An oil-lubricated vacuum pump needs a rotor with its shaft, driven at 1,440 rpm. Datum: middle of the body, x toward the motor; the rotor turns from +y toward +z.
- It turns in a cast-iron cylinder, bore Ø136, 156 long, whose axis lies 10 away. Radial gap 0.05; total end play 0.12.
- Three loose vanes, 4.9 thick, 47 wide, 155.8 long, are changed from the fan end. At least half of each stays guided. Oil must reach their inner edges from both ends.
- Hardened sleeves, bore 30, outside 35, 44 long, are pressed against the body's ends. Bearings centre at x ±94.5.
- Coupling hub: Ø28, x 132 to 167, key 8×7×28.
- Fan: Ø24, x −124 to −154, key 8×7×22, then a 2 mm washer and a 1.2 mm circlip.
- Torque 14.6 N m, 33 at starting; gas pushes sideways with 2,530 N.
- Yearly need: 3,000.

Body and shaft are one forging in C45, turned, gun drilled, slotted and ground. The gap sets the diameter: 2 × (68 − 10 − 0.05) = 115.9. The body is 155.88 long, which leaves the 0.12 of end play.

Radial slots that stay clear of the Ø35 sleeves could be only 57.95 − 17.5 = 40 deep, too little for a vane 47 wide. The slots therefore lie 24 off the axis and pass beside the journals. That lets them run open from end to end, so they can be cut and ground straight through, and the vanes slide in from the end. At full reach a vane stands out 22 and keeps 25 in its slot.

A Ø10 hole along each slot's root carries oil under the vane. It clears the sleeve by 1.5.

Strength is ample. At the Ø29.4 relief beside the body, half the gas load bends the shaft with 32 × 1,265 × 16.6 / (π × 29.4³) = 8.4 MPa.

CAD program (CadQuery, mm):

```python
"""Rotor."""

from math import radians, sin
import cadquery as cq

CYL_L = 156
CYL_END = CYL_L / 2
ROTOR_D, END_PLAY = 115.9, 0.12  # the plates shift on their bolts to set the gap of 0.05 to the bore
ROTOR_END = CYL_END - END_PLAY / 2
JOURNAL_D = 30
PRESS = 0.03
SLEEVE_D = 35
LEAD_IN = (1.5, 0.5)
RELIEF = (4.2, 0.3)
END_CHAMFER = 1
CENTRE_D = 6.7
SHAFT_D, FAN_SHAFT_D, SLIP = 28, 24, 0.02
VANE_T = 5
SLOT_OFFSET = 24
SLOT_FLOOR = 3
ROOT_D, ROOT_AT = 10, 1  # a hole along the root of each slot leads the oil under the vane to both ends
VANE_ANGLES = (0, 120, 240)
KEY_W = 8
KEY_H = 7
KEY_L = 28
KEY_SUNK = 4
FAN_KEY_L = 22
POST_L = 39
CLIP_PLAY = 0.1
FAN_X = -124
FAN_L = 30
FAN_WASHER_T = 2
FAN_CLIP_D, FAN_CLIP_T, FAN_CLIP_LAND, FAN_PLAY = 22.9, 1.2, 3.6, 0.2  # DIN 471 groove
FAN_END = FAN_X - FAN_L
FAN_CLIP_X = FAN_END - FAN_WASHER_T - FAN_PLAY
FAN_TIP = FAN_CLIP_X - FAN_CLIP_T - FAN_CLIP_LAND
LANTERN_X = CYL_END + POST_L
LANTERN_L = 130
MOTOR_X = LANTERN_X + LANTERN_L
MOTOR_SHAFT_L = 60
COUPLING_L = 35
COUPLING_GAP = 20
MOTOR_HUB_X = MOTOR_X - MOTOR_SHAFT_L
PUMP_HUB_X = MOTOR_HUB_X - COUPLING_GAP
HUB_SHOULDER = PUMP_HUB_X - COUPLING_L
KEYSEATS = [(PUMP_HUB_X - COUPLING_L / 2, SHAFT_D, KEY_L), (FAN_X - FAN_L / 2, FAN_SHAFT_D, FAN_KEY_L)]
SIDES = (1, -1)  # drive end, fan end


def ring(x, inner, outer, amount):
    return cq.Workplane("YZ", origin=(x, 0, 0)).circle(outer / 2).circle(inner / 2).extrude(amount)


def keyseat(x, d, length):
    return cq.Workplane("XY", origin=(x, 0, d / 2 - KEY_SUNK)).slot2D(length, KEY_W).extrude(KEY_H)


def shaft_end(side, stock=0):
    """One end of the rotor as (length, radius) corners, from its tip to the rim of the body; stock is left for grinding."""
    tip, shoulder, d = (PUMP_HUB_X, HUB_SHOULDER, SHAFT_D) if side > 0 else (-FAN_TIP, -FAN_X, FAN_SHAFT_D)
    end, journal = (d - SLIP) / 2, (JOURNAL_D + PRESS) / 2
    corners = [(tip, end - END_CHAMFER), (tip - END_CHAMFER - stock, end + stock), (shoulder, end + stock), (shoulder, journal - LEAD_IN[1] + stock / 2),
               (shoulder - LEAD_IN[0] * (1 + stock / LEAD_IN[1]), journal + stock), (ROTOR_END + stock, journal + stock), (ROTOR_END + stock, ROTOR_D / 2 + stock)]
    return [(side * x, r) for x, r in corners]


# Forged in one with its shaft; the slots trail, and pass beside the journals
centre = CENTRE_D * sin(radians(60))
slot = (
    cq.Workplane("YZ", origin=(-CYL_END, 0, 0))
    .moveTo((SLOT_FLOOR + ROTOR_D) / 2, SLOT_OFFSET)
    .rect(ROTOR_D - SLOT_FLOOR, VANE_T)
    .extrude(CYL_L)
    .moveTo(ROOT_AT, SLOT_OFFSET)
    .circle(ROOT_D / 2)
    .extrude(CYL_L)
)
rotor = (
    cq.Workplane("XY")
    .polyline([(FAN_TIP + centre, 0), (FAN_TIP, CENTRE_D / 2), *shaft_end(-1), *reversed(shaft_end(1)), (PUMP_HUB_X, CENTRE_D / 2), (PUMP_HUB_X - centre, 0)])
    .close()
    .revolve(360, (0, 0, 0), (1, 0, 0))
)
for side in SIDES:
    rotor = rotor.cut(ring(side * ROTOR_END, JOURNAL_D - 2 * RELIEF[1], SLEEVE_D, side * RELIEF[0]))
for angle in VANE_ANGLES:
    rotor = rotor.cut(slot.rotate((0, 0, 0), (1, 0, 0), angle))
for seat in KEYSEATS:
    rotor = rotor.cut(keyseat(*seat))
rotor = rotor.cut(ring(FAN_CLIP_X - FAN_CLIP_T, FAN_CLIP_D, JOURNAL_D, FAN_CLIP_T + CLIP_PLAY))

result = rotor
```
